A reducer that rolls a robot's forearm stands 28 mm ahead of the housing that should carry it, and this piece fills the gap. The housing's front face is 170 mm across with a 140 mm bore; the reducer's case, also 170 mm across, has a spigot of 139.96 by 4 mm and is held by twelve long M6 screws on a 156 mm circle that come through it from the front. Both neighbours bring an O-ring of 2 mm cord in a groove 1.5 mm deep: the housing in its front face, 143 to 148.4 mm across, and the reducer in the end of its spigot, 130 to 135.4 mm across. Up to 1,900 N m of bending and 400 N m of twist pass through, grease fills the inside, shafts up to 84 mm across turn within, a 114 mm gear on them passes through when the reducer is put in, and 300 are made per year.

It is a plain round spacer with a pilot at each end, so I turn it from hollow bar. 6061-T6 keeps it light, and the ring stays flush with its neighbours at 170 mm.

A 139.96 mm spigot, 5 mm long, enters the housing, and a 140 mm recess takes the reducer; the two are held in line within 0.03 mm. Between them the bore is 124 mm, well clear of the shafts, and it passes the gear with 5 mm to spare all round. The recess is 4.1 mm deep: the 0.1 mm left under the spigot lets the reducer bear on the ring's face, and its O-ring is still squeezed by 0.4 mm. The housing's O-ring seals against the flat round my spigot, inside the screws.

There is room for only one screw circle between the pilots and the outside. I therefore put both sets on it: twelve M6 threads, 16 mm deep, for the reducer, and midway between them twelve M6 screws into the housing. Neighbours are 20 mm apart. The housing screws are sunk 14 mm so that the reducer can lie flat on the face. Bending pulls each screw with about 4 × 1,900 / (12 × 0.156) = 4.1 kN.

The model, in CadQuery:

```python
"""Adapter ring. z runs forward along the forearm's axis: the housing's front face lies at z = 132, and the reducer bears on the ring at z = 160."""

import cadquery as cq

FIT = 0.04  # a spigot is so much under its pilot bore
LEAD_IN = 0.8
PITCH = 1
CLEARANCE = 6.6  # ISO 273
HEAD = 10  # ISO 4762

BARREL_D = 170
BARREL_LENGTH = 132
BARREL_PILOT = 140
CASE_4 = (160, 204)
CASE_4_PILOT = 140
CASE_4_SPIGOT = 4

BOLT_CIRCLE = 156
BORE_D = 124

back = BARREL_LENGTH - 5
front = CASE_4[0]
shoulder = front - CASE_4_SPIGOT - 0.1
spigot_r = (BARREL_PILOT - FIT) / 2
outer_r = BARREL_D / 2
bore_r = BORE_D / 2
pilot_r = CASE_4_PILOT / 2

# Square outer edges are chamfered.
result = (
    cq.Workplane("XZ")
    .polyline(
        [
            (bore_r + LEAD_IN, back),
            (spigot_r - LEAD_IN, back),
            (spigot_r, back + LEAD_IN),
            (spigot_r, BARREL_LENGTH),
            (outer_r - LEAD_IN, BARREL_LENGTH),
            (outer_r, BARREL_LENGTH + LEAD_IN),
            (outer_r, front - LEAD_IN),
            (outer_r - LEAD_IN, front),
            (pilot_r + LEAD_IN, front),
            (pilot_r, front - LEAD_IN),
            (pilot_r, shoulder),
            (bore_r + LEAD_IN, shoulder),
            (bore_r, shoulder - LEAD_IN),
            (bore_r, back + LEAD_IN),
        ]
    )
    .close()
    .revolve(360, (0, 0, 0), (0, 1, 0))
)

# Clearance holes for cap screws, counterbored
result = (
    result.faces(">Z")
    .workplane(origin=(0, 0, front))
    .polarArray(BOLT_CIRCLE / 2, 15, 360, 12)
    .cboreHole(CLEARANCE, HEAD + 1, 14)
)

# Tapped holes for the reducer: M6, 16 deep, drilled three pitches deeper
result = (
    result.faces(">Z")
    .workplane(origin=(0, 0, front))
    .polarArray(BOLT_CIRCLE / 2, 0, 360, 12)
    .cboreHole(6 - PITCH, 6, 16, depth=16 + 3 * PITCH)
)
```
